Nine separate teeth close into the stator ring of a small six-pole servo motor. Each tooth is a pack of 88 sheets, 44 mm long. You set the outline for the whole pack; the part itself is the last sheet, which must end one pack and let the next begin. Radii count from the motor's axis.

- Housing bore 50.01 mm, with 0.06 mm of play for adhesive. A 2.5 mm key pin stands 1 mm into the bore behind one tooth.
- Rotor 29.6 mm outside, running gap 0.4 mm, about 1 T in the gap.
- The sheet below has two pegs, 1.2 mm across and 0.25 mm high, at radii 17 and 20 mm.
- An insulating cap locates on the pack's end with a 1.3 mm peg at radius 22.5 mm.
- The coil needs five rows of 0.87 mm wire beside the tooth, plus 0.5 mm of lining at each end of the row.
- 90,000 a year, and 87 times as many plain sheets.

Millions of equal sheets mean stamping from insulated electrical strip, M400-50A, 0.5 mm thick. The end sheet comes from the same die. Where the others have half-sheared pegs, it has two through holes of 1.18 mm: they grip the pegs of the sheet below and offer none to the next pack.

The slot is 5.4 mm high, from radius 16.1 to 21.5 mm, which takes five rows (4.35 mm) and two linings. The tooth is 5.6 mm wide. It collects 10.6 mm of bore, so it runs at about 1.9 T, close to saturation; that is the price of the copper room. The yoke, 2.8 mm at the joints, carries half that flux at a similar level.

A tongue on one flank and a groove on the other align neighbouring teeth. Small chamfers at the rim keep the weld seam below the outside diameter. The 1.5 mm hole for the cap's peg lies behind the tooth, where the flux parts to both sides. A notch 2.6 mm wide clears the key pin.

The part in FreeCAD (millimetres):

```python
"""Stator end lamination."""

import math

import FreeCAD as App
import Part
from FreeCAD import Vector

H7 = 0.01  # housing bore, over nominal
STATOR_PLAY = 0.06  # filled with epoxy that cures at 40 C: from -20 to 100 C the housing sees 105 MPa at most
BREAK = 0.3
TEETH = 9
SHEET = 0.5
STATOR_SEAT = 50
STATOR_D = STATOR_SEAT + H7 - STATOR_PLAY
STATOR_BORE = 30.4
TOOTH_W = 5.6
SHOE_W = 8.6
SLOT_IN = 16.1  # back of the pole shoe, from the axis
SLOT_OUT = 21.5  # face of the yoke, from the axis
SLOT_BACK = 22.2  # the same, along the joint between two teeth
SLOT_R = 0.8
TONGUE_AT = 23.5
TONGUE_D = 1.2
WELD_GROOVE = 0.3  # keeps the laser seam of each joint under the rim
KEY_NOTCH = (2.6, 1.1)  # in the back of each tooth: width and depth
DIMPLE = (1.2, 0.25)  # half-sheared pegs, by which the die locks the sheets into packs
DIMPLE_PRESS = 0.02
TOOTH_DIMPLES = [(17, 0), (20, 0)]
PEG_AT = (22.5, 0)  # takes the insulator, behind the tooth where little flux runs; the liners keep it straight
PEG_HOLE = 1.5
GLUE = 0.04


def tan(degrees):
    return math.tan(math.radians(degrees))


def polar(radius, angle):
    return Vector(radius * math.cos(math.radians(angle)), radius * math.sin(math.radians(angle)), 0)


def upright_edges(shape):
    return [e for e in shape.Edges if e.BoundBox.ZLength > SHEET / 2]


HALF_PITCH = 180 / TEETH


def wedge():
    """One tooth's share of the circle."""
    inner, outer = STATOR_BORE / 2, STATOR_D / 2
    rim = HALF_PITCH - math.degrees(WELD_GROOVE / outer)
    right = Part.makePolygon([polar(inner, -HALF_PITCH), polar(outer - WELD_GROOVE, -HALF_PITCH), polar(outer, -rim)])
    back = Part.Arc(polar(outer, -rim), Vector(outer, 0, 0), polar(outer, rim)).toShape()
    left = Part.makePolygon([polar(outer, rim), polar(outer - WELD_GROOVE, HALF_PITCH), polar(inner, HALF_PITCH)])
    bore = Part.Arc(polar(inner, HALF_PITCH), Vector(inner, 0, 0), polar(inner, -HALF_PITCH)).toShape()
    outline = Part.Wire(right.Edges + [back] + left.Edges + [bore])
    return Part.Face(outline).extrude(Vector(0, 0, SHEET))


def slot():
    """The room for the winding on the tooth's +y side. Its back turns square to the joint, which keeps the yoke 2.7 thick."""
    flank, far = TOOTH_W / 2, 2 * TOOTH_W
    joint = polar(SLOT_BACK, HALF_PITCH)
    x, y = joint.x, joint.y
    outline = Part.makePolygon([
        Vector(SLOT_IN, flank, 0),
        Vector(SLOT_OUT, flank, 0),
        Vector(SLOT_OUT, y - (SLOT_OUT - x) / tan(HALF_PITCH), 0),
        Vector(x - (far - y) * tan(HALF_PITCH), far, 0),
        Vector(SLOT_IN, far, 0),
        Vector(SLOT_IN, flank, 0),
    ])
    room = Part.Face(outline).extrude(Vector(0, 0, SHEET))
    return room.makeFillet(SLOT_R, [e for e in upright_edges(room) if e.CenterOfMass.y < y])


def tooth_section():
    room = slot()
    cuts = [room, room.mirror(Vector(0, 0, 0), Vector(0, 1, 0))]
    for side in (-1, 1):
        cuts.append(Part.makeBox(4, 10, SHEET, Vector(SLOT_IN - 3, side * (SHOE_W / 2 + 5) - 5, 0)))
    return wedge().cut(cuts)


def stator_sheet():
    tongue = Part.makeCylinder(TONGUE_D / 2, SHEET, polar(TONGUE_AT, HALF_PITCH))
    groove = Part.makeCylinder((TONGUE_D + GLUE) / 2, SHEET, polar(TONGUE_AT, -HALF_PITCH))
    notch = Part.makeBox(
        2 * KEY_NOTCH[1], KEY_NOTCH[0], SHEET, Vector(STATOR_D / 2 - KEY_NOTCH[1], -KEY_NOTCH[0] / 2, 0)
    )
    notch = notch.makeFillet(BREAK, upright_edges(notch))
    peg_hole = Part.makeCylinder(PEG_HOLE / 2, SHEET, Vector(*PEG_AT, 0))
    return tooth_section().fuse(tongue).removeSplitter().cut([groove, notch, peg_hole])


dimples = [Part.makeCylinder((DIMPLE[0] - DIMPLE_PRESS) / 2, SHEET, Vector(*xy, 0)) for xy in TOOTH_DIMPLES]

result = stator_sheet().cut(dimples).removeSplitter()
Part.show(result)
```
